Each tray of a serving robot hangs rearward from two uprights on a pair of side beams. Design the beam; one drawing should serve both sides. We build 12,000 a year.

Take the tray's floor as height 0, and distances rearward from the upright's centre line. The upright's side face is 25 mm deep. It takes M6 bolts at heights −16 and +28, and 5 mm locating pins at −28 and +40, all on the centre line.

Two flat cross beams, 30 mm wide and 3 mm thick, join the pair, centred 63.5 and 285.5 mm back. Their undersides are at −19, flush with the beams'.

Under the tray there is room from −3 to −22. Round the upright, the column's casing leaves 17.5 mm behind the centre line.

Tray and dishes put 35 N on each beam, centred 195 mm back. The tray must look level when loaded.

A flat profile does it all, so the beam is laser cut from 5 mm S355 with no bends, and the same blank serves left and right.

The arm is 16 mm high, from −3 to −19, and ends 305.5 mm back, just past the rear cross beam. At the upright it grows into an ear 84 mm tall. The ear spreads the two pins 68 mm apart, so that they set the tray's angle, while the bolts, in 6.6 mm holes, only clamp.

Notches 3 mm deep let the cross beams in flush for welding. They leave 13 mm of height, and the front one is the weakest place: 35 N × 147 mm = 5,150 N mm over 141 mm³ is 37 MPa, about a tenth of the steel's yield. The arm bends by about 0.2 mm under the load.

The pin holes are drilled in a jig and also locate the beam for welding. All corners but the notches' are rounded to 2 mm.

The part in build123d (millimetres):

```python
"""Tray beam. Drawn flat: X runs forward along the tray, from 175.5 behind the upright's centre line, Y up from the tray's floor."""

from build123d import *

SIDES = (-1, 1)
WALL = 3
TUBE_X = 37
TUBE_Y = 175.5
TUBE_W = 30
TUBE_H = 25
TUBE_OUT, TUBE_REAR, TUBE_FRONT = TUBE_X + TUBE_W / 2, TUBE_Y - TUBE_H / 2, TUBE_Y + TUBE_H / 2
FRAME_T = 3
BEAM_T = 5
DOWEL_D = 5
EAR_PIN_ZS = (-28, 40)
FRAME_Z, FRAME_REAR, EAR_BOLT_ZS = -19, -130, (-16, 28)
TRAY_SCREWS = [(s * x, y) for x, y in ((38, 112), (38, -110), (118, 0)) for s in SIDES]
CROSS_YS, CROSS_W = sorted({y for x, y in TRAY_SCREWS if abs(x) < TUBE_OUT}), 30

ear, low, high = TUBE_REAR - 3.5, EAR_PIN_ZS[0] - 8, EAR_PIN_ZS[1] + 8
with BuildPart() as beam:
    with BuildSketch() as side:
        Polygon((FRAME_REAR, FRAME_Z), (ear, FRAME_Z), (ear, low), (TUBE_FRONT, low), (TUBE_FRONT, high), (ear, high), (ear, -WALL), (FRAME_REAR, -WALL), align=None)
        fillet(side.vertices(), 2)
        with Locations([(TUBE_Y, z) for z in EAR_BOLT_ZS]):
            Circle(3.3, mode=Mode.SUBTRACT)
        with Locations([(TUBE_Y, z) for z in EAR_PIN_ZS]):
            Circle(DOWEL_D / 2, mode=Mode.SUBTRACT)
        with Locations([(y, FRAME_Z) for y in CROSS_YS]):
            Rectangle(CROSS_W + 0.2, 2 * FRAME_T, mode=Mode.SUBTRACT)
    extrude(amount=BEAM_T)

result = beam.part
```
